- Holds a hardened plug in the end of a hydraulic hammer's valve bore. The valve's spool lands on that plug.
- Datum: the bore's axis, on the valve body's end face, which is 70 mm deep (x) and 150 mm wide (y).
- The plug's head lies flush with the face. It is up to 38 mm across, in a 39 mm recess.
- M8 threads, 18 mm deep, at x = ±25, y = ±11 mm.
- At one end an accumulator stands at y = −40. Its hexagon comes within 21.5 mm of the axis, and 30 mm above the face its body overhangs the cover.
- Load: oil at up to 195 bar on a 32 mm bore, 15.7 kN, and the spool's landings up to ten times a second.
- 120 a year.

The cover is a short beam: the plug pushes in the middle, and four screws hold it at both ends. It is cut from S355 plate and drilled.

The neighbours set its outline. It is 66 mm long on a 70 mm face, and 40 mm wide, so it clears the accumulator's hexagon by 1.5 mm. The same cover fits both ends of the bore.

Thickness comes from bending. The plug's thrust gives about 7,850 N × 17 mm = 133 N m over a section 40 mm wide. At 20 mm thick that is 50 MPa, low enough for a load that repeats with every blow. At 10 mm it would be 200 MPa.

With M8 socket screws on top the stack is 28 mm high and still passes under the accumulator's body. Screws 35 mm long have 15 mm in the threads, and each carries about 4 kN. The holes are 9 mm.

CAD program (OpenSCAD, mm):

```openscad
// Stop cover.

$fn = 96;
eps = 0.01;

LUG = 20;  // the cover's thickness
STOP_COVER = [66, 40];
STOP_COVER_RADIUS = 5;
STOP_SCREWS = [for (sx = [-1, 1], sy = [-1, 1]) [sx * 25, sy * 11]];
STOP_SCREW_HOLE = 9;

module rounded_rectangle(size, r) {
    offset(r = r)
        square([size.x - 2 * r, size.y - 2 * r], center = true);
}

difference() {
    linear_extrude(height = LUG)
        rounded_rectangle(STOP_COVER, STOP_COVER_RADIUS);

    for (at = STOP_SCREWS)
        translate([at.x, at.y, -eps])
            cylinder(d = STOP_SCREW_HOLE, h = LUG + 2 * eps);
}
```
